A gas-filled switch is turned from outside through a sealed gland. This part passes the gland and joins the outer shaft to the rotor within. Datum: outer face of the gland, on the axis; z inward, mm.

- Gland: plain bush, bore 25, z0–16; two lip seals for a 25 shaft, z16–30; beyond them a Ø26 bore.
- Outer shaft: Ø20, ending in a flat tongue 7.7 thick that reaches z13. The two shafts may lie slightly out of line.
- Rotor: starts at z64, with a socket 25 deep, Ø25.2 and 17.2 across flats.
- Plate: bolted against the gland's outer face once this part is in, with a Ø21 hole for the outer shaft. It keeps the gas from pushing this part out.
- It is pushed in from outside after the seals are fitted, and must not cut them.
- 45 N m, 60° each way in 40 ms, 2000 operations.
- SF6 at 0.4 bar must stay in for the life of the switch.
- Indoors; 1800 a year.

The seals decide most of this part. Rust or scratches under the lips would let gas out, so it is turned from stainless 303 and ground to Ø24.95 over its running length.

The outer end has a slot 8 mm wide, so the 7.7 mm tongue may lie slightly out of line. The slot is 14 mm deep and so ends about 2 mm before the first lip; a longer one would open a path for the gas.

The inner end has two flats, 17 mm apart and 24 mm long, which slip into the rotor's socket. A 2 mm taper down to Ø23 opens the lips as the stub goes in. Square steps at the end of the flats would be 4 mm high and would cut the lips after the taper has passed. So beyond its 24 mm each flat slopes up to the full diameter over 7 mm, at 30°. The edges of the flats and slopes must be deburred, or they could still cut the lips. Once the stub is in, the slopes lie 27 mm beyond the seals, which run on the full diameter.

The slotted end is weakest. The tongue presses on each prong with about 45,000/12.3 = 3.7 kN, 7.6 mm from its root: 3700 × 7.6/148 mm³ = 190 MPa, close to the yield of 303, so it must be tested.

The part in build123d (millimetres):

```python
"""Drive stub; z = 0 is its outer end, 0.2 mm inside the gland's outer face, and z runs inward."""

from build123d import *

T = 2  # thickness of the sheet wall round the gland
PARTITION_Y = 60  # rear face of that wall, whose front is flush with the gland's outer face
POLE_Y = (210, 420, 630)
SWITCH_Y = POLE_Y[1]
NOSE = PARTITION_Y - T - SWITCH_Y
JOURNAL = 25
ROTOR_END = 298
SHAFT_FLATS = 17
RUN = 0.05
CUT = Mode.SUBTRACT


def block(x, y, z, mode=Mode.ADD):
    with Locations((sum(x) / 2, sum(y) / 2, sum(z) / 2)):
        Box(abs(x[1] - x[0]), abs(y[1] - y[0]), abs(z[1] - z[0]), mode=mode)


def outline(*corners):
    """A sketch through corners (x, y), or (x, y, radius) where they are rounded."""
    with BuildSketch(mode=Mode.PRIVATE) as shape:
        Polygon(*[corner[:2] for corner in corners], align=None)
        for x, y, *radius in corners:
            if radius:
                fillet(shape.vertices().sort_by_distance((x, y, 0))[0], radius[0])
    return shape.sketch


def revolved(corners, place=Pos(), mode=Mode.ADD):
    """A body of corners (radius, z) about the place's z axis."""
    revolve(place * (Plane.XZ * outline(*corners)), Axis(place), mode=mode)


def turned(*steps, bore=0, start=0, place=Pos(), mode=Mode.ADD):
    """Steps (diameter, length), or (diameter, length, end diameter) for a cone, up the z axis."""
    corners, z = [(bore / 2, start)], start
    for d, length, *end in steps:
        corners += [(d / 2, z), ((end[0] if end else d) / 2, z + length)]
        z += length
    revolved(list(dict.fromkeys([*corners, (bore / 2, z)])), place, mode)


def flats(across, z, slope, reach=40):
    """Two flats along x on a shaft that stands on the z axis; before z each slopes up to the full diameter."""
    for side in (-1, 1):
        flat, rim = side * across / 2, side * JOURNAL / 2
        extrude(Plane.YZ * outline((flat, z[1]), (flat, z[0]), (rim, z[0] - slope), (rim, z[1])), reach, both=True, mode=CUT)


STUB_L = -NOSE - ROTOR_END - 0.4
STUB_FLATS = 24
STUB_SLOPE = 7  # it lifts the seal lips from the flats to the full diameter
TONGUE_T = 8
TONGUE_L = 13

with BuildPart() as stub:
    turned((JOURNAL - 1, 0.5, JOURNAL - RUN), (JOURNAL - RUN, STUB_L + STUB_FLATS - 2.5), (JOURNAL - RUN, 2, JOURNAL - 2))
    flats(SHAFT_FLATS, (STUB_L, STUB_L + STUB_FLATS), STUB_SLOPE)
    block((-JOURNAL, JOURNAL), (-TONGUE_T / 2, TONGUE_T / 2), (0, TONGUE_L + 1), CUT)  # slot for the tongue of the outer shaft

result = stub.part
```
